Design the folding leg of a 180 g quadcopter that lands on floors and short grass; 400,000 are needed a year. All sizes are from its pivot, which is level and 37.6 mm above the ground. The pivot lies in a lug 8.8 wide under the body, with bearings for a pin of up to 1.8. Standing, the leg leans 21° outward, and it folds 93° inward by hand. The body's flat underside is 3.4 above the pivot and can take a stop on the outer side. Two sprung teeth, 5.3 to 8.4 either side of the middle, hang at that same height right over the pivot and can rise 0.8; they should hold the leg in both positions. Round the teeth the underside is open, from 4.3 to 9.4 either side of the middle and for 2.5 inward and outward of the pivot, so that a cam can reach 0.7 into it. A rough landing can put the whole weight on one foot, and a 1 m fall may do worse.

A leg that leans past its pivot is pushed open by the weight, so in a straight landing the catch only has to stop it from swinging. In a drifting one the foot can drag inward: at a friction of 0.5 that is 0.9 N × 37.6 = 34 N·mm, against 1.8 N × 13.7 = 25 from the weight, and the catch must hold the other 9. The teeth hold 60 or more, but a foot that snags in grass can still fold: at (60 + 25)/37.6 = 2.3 N with the whole weight on it, and at 60/37.6 = 1.6 N before it bears any. From pivot to foot it is (37.6 − 1.8)/cos 21° = 38.3 mm, with 1.8 for the rounded foot. The foot stands 13.7 outside the pivot. With all 1.8 N on one leg, the heel presses on the body with about 5 N, 4.7 out.

The shape is a U, whose two bars straddle the lug in a 9 mm slot. They taper from 6.6 thick at the top to 3.6 at the foot, and are grooved from inside to save plastic. The walls are still uneven: 1 to 1.3 beside the grooves, 2.4 to 3.4 behind them, and the bars' heads are solid and 4.3 wide. The heads set the cooling time, and sink marks must be expected there and on the outer face. A cam on each bar has a radius of 4.1, so it lifts the teeth by 0.7 in passing.

It is moulded flat in ABS. A long screw is the pivot: free in one bar and biting in the other. Those holes lie across the mould, so each end needs a side pin. The fall is left to a test.

CAD program (CadQuery, mm):

```python
"""Leg. About its pivot on y, with the foot toward -z and the outer face toward +x. Drawn upright; when it stands, it is turned 21 degrees about y, foot outward."""

import math
import cadquery as cq

DRAFT = 0.75
PILOT = 1.35
HEAD_ROOM = 3.5
SHOULDER_UNDER = 41
LEG_Z = 37.6
LEG_SPLAY = 21
LEG_TOP, LEG_FOOT, LEG_SLOT, LEG_BRIDGE, LEG_EDGE = (17.6, 6.6), (11.6, 3.6), (9, 5.6), 3.6, 0.5  # widths and thicknesses, slot at top and foot
LEG_LENGTH = (LEG_Z - LEG_FOOT[1] / 2) / math.cos(math.radians(LEG_SPLAY))
LEG_HEAD = 1.3
LEG_HEEL = 5.6
PIVOT_D = 1.8
LOBE_R, LOBE = 4.1, (20, 11.5, -60, -71)  # the cam on each bar: foot, crest, crest, foot, in degrees from the leg's axis


def sin(angle):
    return math.sin(math.radians(angle))


def cos(angle):
    return math.cos(math.radians(angle))


def polar(radius, angle):
    return radius * cos(angle), radius * sin(angle)


def lean(height):
    return abs(height) * math.tan(math.radians(DRAFT))


def inset(points, by):
    """A polygon with each side moved inward."""
    pairs = list(zip(points, points[1:] + points[:1]))
    turn = math.copysign(1, sum(a[0] * b[1] - a[1] * b[0] for a, b in pairs))
    normals = [cq.Vector(a[1] - b[1], b[0] - a[0]).normalized() * turn for a, b in pairs]
    moved = [cq.Vector(*p) + (m + n) * (by / (1 + m.dot(n))) for p, m, n in zip(points, normals[-1:] + normals, normals)]
    return [(p.x, p.y) for p in moved]


def flat(points):
    return cq.Sketch().polygon(points + points[:1])


def leg_plan(x, by):
    """The U as seen on its broad face, drawn in by so much."""
    top, foot, knee = LEG_TOP[1] / 2 + 1, -LEG_LENGTH - LEG_FOOT[1] / 2 - 0.1, -LEG_TOP[1] / 2 - 1
    half = [(LEG_FOOT[0] / 2, foot), (LEG_TOP[0] / 2, knee), (LEG_TOP[0] / 2, top), (LEG_SLOT[0] / 2, top), (LEG_SLOT[0] / 2, knee), (LEG_SLOT[1] / 2, foot + LEG_BRIDGE)]
    bridge = cq.selectors.BoxSelector(
        (-LEG_SLOT[0] / 2, foot + LEG_BRIDGE - 0.3, -1),
        (LEG_SLOT[0] / 2, foot + LEG_BRIDGE + 0.3, 1),
    )
    return (
        flat(inset(half + [(-y, z) for y, z in half[::-1]], by))
        .vertices("<Y")
        .fillet(2.5)
        .reset()
        .vertices(bridge)
        .fillet(1.2)
        .reset()
        .moved(cq.Location((0, 0, x)))
    )


def leg_groove(way):
    """Each bar is cored from its inner face."""
    top, foot = (LEG_TOP[0] + LEG_SLOT[0]) / 4, (LEG_FOOT[0] + LEG_SLOT[1]) / 4 + 0.15
    plan = [(way * (top + 1) - way * 0.1, -6), (way * (foot + 0.55), 4 - LEG_LENGTH), (way * (foot - 0.55), 4 - LEG_LENGTH), (way * (top - 1.1), -6)]
    root, tip = -LEG_TOP[1], -0.4
    return (
        cq.Workplane("YZ")
        .placeSketch(
            flat(inset(plan, -lean(tip - root))).moved(cq.Location((0, 0, root))),
            flat(plan).moved(cq.Location((0, 0, tip))),
        )
        .loft(ruled=True)
    )


top, foot = LEG_TOP[1] / 2, LEG_FOOT[1] / 2


def stop(x):
    """Bears under the body, past centre."""
    return x, (SHOULDER_UNDER - LEG_Z - x * sin(LEG_SPLAY)) / cos(LEG_SPLAY)


lobe = [polar(radius, 90 - angle) for radius, angle in zip((top, LOBE_R, LOBE_R, top), LOBE)]
side = (
    cq.Workplane("XZ")
    .moveTo(*lobe[2])
    .threePointArc((0, LOBE_R), lobe[1])
    .lineTo(*lobe[0])
    .lineTo(*stop(top))
    .lineTo(*stop(LEG_HEEL))
    .lineTo(LEG_HEEL, 0)
    .lineTo(top - 0.15, -top)
    .lineTo(foot, -LEG_LENGTH)
    .threePointArc((0, -LEG_LENGTH - foot), (-foot, -LEG_LENGTH))
    .lineTo(-top, 0)
    .threePointArc(polar(top, (180 + 90 - LOBE[3]) / 2), lobe[3])
    .close()
    .extrude(LEG_TOP[0], both=True)
)

leg = (
    cq.Workplane("YZ")
    .placeSketch(
        leg_plan(-LOBE_R, lean(LOBE_R)),
        leg_plan(0, 0),
        leg_plan(LEG_HEEL + 0.5, lean(LEG_HEEL + 0.5)),
    )
    .loft(ruled=True)
    .intersect(side)
)
leg = (
    leg.edges()
    .filter(lambda e: 1 < e.Center().x < top)
    .sort(lambda e: e.Length())[-2:]
    .fillet(LEG_EDGE)  # down each bar, round the foot and up again
)
leg = leg.cut(leg_groove(1)).cut(leg_groove(-1))

# the pivot screw passes one bar and holds in the other
leg = (
    leg.cut(cq.Workplane("XZ").circle(PILOT / 2).extrude(-LEG_TOP[0]))
    .cut(cq.Workplane("XZ").circle(PIVOT_D / 2).extrude(LEG_TOP[0]))
    .cut(cq.Workplane("XZ").workplane(offset=LEG_TOP[0] / 2 - LEG_HEAD).circle(HEAD_ROOM / 2).extrude(LEG_TOP[0]))
)

result = leg
```
